Design the front half of the case for a camera carried on a model race car's mast; 1,500 a year. Datum: centre of the camera's board, at mid-thickness, in mm.

- The board is 32 × 32 × 1.2, with holes on a 28 square.
- A lens mount, 16 square, rises 4 ahead of the datum. The lens is 14 across and runs on to 18 ahead.
- The back half of the case is 36 square and its rim lies on the datum plane, the joint. It holds the rear half of the board's thickness.
- Through the upper two holes, 2.2 forming screws come from behind and reach 6.8 past the joint.
- Through the lower two, M2 × 20 bolts come from the front and carry the whole camera. Behind the joint they need 10.2 for other parts and nuts.
- A crash loads the bolts with 17 N.
- The board must not shift, and the lens must stay free to focus.

This half must clamp the board, take two screws and pass two bolts. A 6.8 mm deep ABS shell with 1.5 mm walls does it, in a straight two-plate mould with no slides.

A recess 33 mm square and 0.4 mm deep takes the front of the board, and four corner pads bear on the board, 0.6 mm ahead of the datum. The rim is set back 0.2 mm from the datum to make them grip: with 0.6 mm in each half, the two would leave 1.2 mm, just the board's nominal thickness, and a board 10% thin, which is a usual tolerance, would lie 0.12 mm loose. Now the rims stay 0.2 mm apart on a nominal board and 0.08 mm apart even on that thin one, and the screws and bolts press the pads onto it. Between the pads the shell is hollowed to 5.5 mm ahead of the datum, which clears the lens mount.

The pads run the full depth. The upper two have 1.8 mm pilot holes; the screws end 0.2 mm short of the front face, or 0.08 mm with the thin board. The lower two have 2.3 mm holes, so the bolts press on solid columns and can't crush the shell. With the front face 7 mm ahead of the datum, the bolts have length to spare.

The lens opening is 15 mm, which leaves 0.5 mm all round for focusing. The lens stands 11 mm proud, so it can be struck if the car rolls over.

CAD program (CadQuery, mm):

```python
"""Camera front."""

import cadquery as cq

SIDES = (-1, 1)  # left, right
DRAFT = 1
SEAT_DRAFT = 0.6
M2_FREE = 2.4
SMALL_PILOT = 1.7
CASE = 36
CASE_R = 3.5
CASE_WALL = 1.5
CASE_FRONT = 7
CAMERA_PCB_T = 1.2
RIM_GAP = 0.2  # from the datum to this half's rim, so that the pads grip a thin board too
CAMERA_HOLES = 28
LENS_D = 14


def pad(width, height, r):
    """A rectangle with round corners."""
    return cq.Sketch().rect(width, height).vertices().fillet(r).reset()


def both_sides(half):
    return [*half, *[(-x, y) for x, y in reversed(half)]]


UPPER_CORNERS = [(s * CAMERA_HOLES / 2, CAMERA_HOLES / 2) for s in SIDES]
LOWER_CORNERS = [(x, -y) for x, y in UPPER_CORNERS]


def camera_shell(depth):
    """A shell whose rim lies on z = 0, with corner pads for the camera's board."""
    room = CASE - 2 * CASE_WALL
    wall, boss = room / 2 - 0.2, CAMERA_HOLES / 2 - 3.3
    points = both_sides([(boss, -wall), (boss, -boss), (wall, -boss), (wall, boss), (boss, boss), (boss, wall)])
    inner_corners = cq.selectors.BoxSelector((-boss - 0.1, -boss - 0.1, -1), (boss + 0.1, boss + 0.1, 1))
    hollow = (
        cq.Sketch()
        .polygon([*points, points[0]])
        .vertices(">X or <X or >Y or <Y")
        .fillet(0.5)
        .reset()
        .vertices(inner_corners)
        .fillet(2.5)
        .reset()
    )
    block = (
        cq.Workplane("XY")
        .placeSketch(pad(CASE, CASE, CASE_R))
        .extrude(depth, taper=DRAFT)
        .faces(">Z")
        .edges()
        .fillet(0.8)
    )
    recess = cq.Workplane("XY").placeSketch(pad(room, room, CASE_R - CASE_WALL)).extrude(CAMERA_PCB_T / 2, taper=DRAFT)
    cavity = cq.Workplane("XY").placeSketch(hollow).extrude(depth - CASE_WALL, taper=DRAFT)
    # Holes that widen towards the rim, so that the core pins draw
    holes = (
        cq.Workplane("XY", origin=(0, 0, depth))
        .pushPoints(LOWER_CORNERS)
        .circle((M2_FREE - 0.1) / 2)
        .extrude(-depth, taper=-SEAT_DRAFT)
    )
    return block.cut(recess).cut(cavity).cut(holes)


rim = cq.Workplane("XY").rect(CASE + 1, CASE + 1).extrude(RIM_GAP)
pilots = (
    cq.Workplane("XY")
    .pushPoints(UPPER_CORNERS)
    .circle((SMALL_PILOT + 0.1) / 2)
    .extrude(CASE_FRONT, taper=SEAT_DRAFT)
)
lens = cq.Workplane("XY", origin=(0, 0, CASE_FRONT)).circle((LENS_D + 1) / 2).extrude(-CASE_WALL, taper=DRAFT)

shell = camera_shell(CASE_FRONT)
shell = shell.cut(rim)  # sets the rim back; the board's recess is left 0.4 deep
shell = shell.cut(pilots).cut(lens)

result = shell
```
